Datum: the tank's vertical axis, on the floor of the recess in its top; front at -y.
- Covers the right half (x above 0) of that recess, over a fill opening. A second lid covers the left half. Users lift both off by hand to fill the tank.
- Recess: side wall at x = 142, front wall at y = -123, corner radius 14, walls leaning out 3 degrees. At the rear a dam 10 mm high stands at y = 146 to 148.
- A mist duct, 83.4 mm across, rises on the axis to z = 18.
- A square collar, 116 mm wide with 44 mm corner radii, must rest level at z = 18 round the duct, half on each lid.
- The fill plug under this lid is 70 by 118, centred on (92, 0), and 2 mm high.
- Load: a hand leaning on it, 50 N.
- Splashes of disinfectant; 1,000 a year.

This is a loose cover that must drop in easily and carry a collar, so a 2 mm ABS shell, open below, suits it. One core forms the whole underside.

It has 0.6 mm of play to the recess at its foot and ends 1 mm before the dam. It stops 0.3 mm short of the middle, so the two lids don't jam. The sides lean in 2 degrees for draft, which widens the gap toward the top.

A border 14 mm high stiffens the edge. Inside it the field lies at 6 mm, its underside at 4 mm, so it clears the fill plug by 2 mm. Over the plug, a leaning hand can bend it no further than that. Elsewhere, as at the middle edge, which has no border, it can sink 4 mm, to the recess's floor.

Round the duct a ring rises to z = 18, where it is 116 mm wide and takes the collar's foot. Its hole leaves the duct about 1 mm. Raised diamonds, 12 by 19 and 0.8 mm high, pattern the field.

The lid is lifted by a pull rib on the field. Without it there is no finger hold: the lid lies sunk in the recess, which is 17 mm deep, with a gap of under 2 mm at its sides, and its half ring can only be pinched across 116 mm. The rib is 40 mm long, 2 mm thick at its foot and 10 mm high. It runs along y at x = 93, which leaves 33 mm of field on either side for finger and thumb, and its top, at z = 16, stays 1 mm below the recess's rim.

The model, in build123d:

```python
"""Right lid."""

from build123d import *

THIN = 2  # small mouldings
RECESS_W = 284
RECESS_FRONT = 123
RECESS_R = 14
LID_H, LID_FIELD, LID_BORDER, LID_SLOPE, LID_RING_H, LID_PLAY, LID_BACK = 14, 6, 7, 7, 18, 0.6, 145
DIAMOND_W, DIAMOND_L, DIAMOND_H, DIAMOND_PITCH = 12, 19, 0.8, (16, 25)
COLLAR_W = 116
COLLAR_R = 44
DUCT_D = 83.4
PULL_L, PULL_H, PULL_AT = 40, 10, (93, 14)  # the rib by which the lid is lifted


def rounded(w, l, r, z=0, at=(0, 0)):
    with BuildSketch(Plane.XY.offset(z)) as outline:
        with Locations(at):
            RectangleRounded(w, l, r)
    return outline.sketch


def drafted(w, l, r, z0, z1, draft, at=(0, 0)):
    """A round-cornered block, w by l at z0, that narrows by the draft toward z1."""
    with BuildPart() as p:
        extrude(rounded(w, l, r, z0, at), abs(z1 - z0), dir=(0, 0, z1 - z0), taper=draft)
    return p.part


def lid_body(inset=0.0):
    """Both lid halves as one solid: a raised border, a sunken field, and the ring under the collar."""
    w, l, at = RECESS_W - 2 * LID_PLAY, RECESS_FRONT + LID_BACK - LID_PLAY, (0, (LID_BACK - RECESS_FRONT + LID_PLAY) / 2)
    edge, foot = LID_BORDER - inset / 2, LID_BORDER + LID_SLOPE - inset / 2
    with BuildPart() as p:
        add(drafted(w - 2 * inset, l - 2 * inset, RECESS_R - inset, -inset, LID_H - inset, 2, at))
        loft([rounded(w - 2 * foot, l - 2 * foot, 6, LID_FIELD - inset, at), rounded(w - 2 * edge, l - 2 * edge, 6 + LID_SLOPE, LID_H - inset, at)], mode=Mode.SUBTRACT)
        add(drafted(COLLAR_W + 2 - 2 * inset, COLLAR_W + 2 - 2 * inset, COLLAR_R + 1 - inset, LID_FIELD - 1 - inset, LID_RING_H - inset, 4))
    return p.part


(px, py), margin = DIAMOND_PITCH, LID_BORDER + LID_SLOPE + 1
spots = [(i * px / 2 + 7.5, j * py / 2 + 1.5) for i in range(17) for j in range(-10, 12) if (i + j) % 2 == 0]
spots = [(x, y) for x, y in spots if x + DIAMOND_W / 2 < RECESS_W / 2 - margin and margin - RECESS_FRONT < y - DIAMOND_L / 2 and y + DIAMOND_L / 2 < LID_BACK - margin]
with BuildPart() as p:
    add(lid_body())
    add(lid_body(THIN), mode=Mode.SUBTRACT)
    Cylinder(DUCT_D / 2 + 1, 3 * LID_RING_H, mode=Mode.SUBTRACT)
    split(bisect_by=Plane.YZ.offset(LID_PLAY / 2), keep=Keep.TOP)
    with BuildSketch(Plane.XY.offset(LID_FIELD)):
        with Locations(*[(x, y) for x, y in spots if (x / (COLLAR_W / 2 + 9)) ** 2.4 + (abs(y) / (COLLAR_W / 2 + 12)) ** 2.4 > 1]):
            Polygon((DIAMOND_W / 2, 0), (0, DIAMOND_L / 2), (-DIAMOND_W / 2, 0), (0, -DIAMOND_L / 2), align=None)
    extrude(amount=DIAMOND_H)
    add(drafted(THIN, PULL_L, 0.5, LID_FIELD - 1, LID_FIELD + PULL_H, 1, PULL_AT))

result = p.part
```
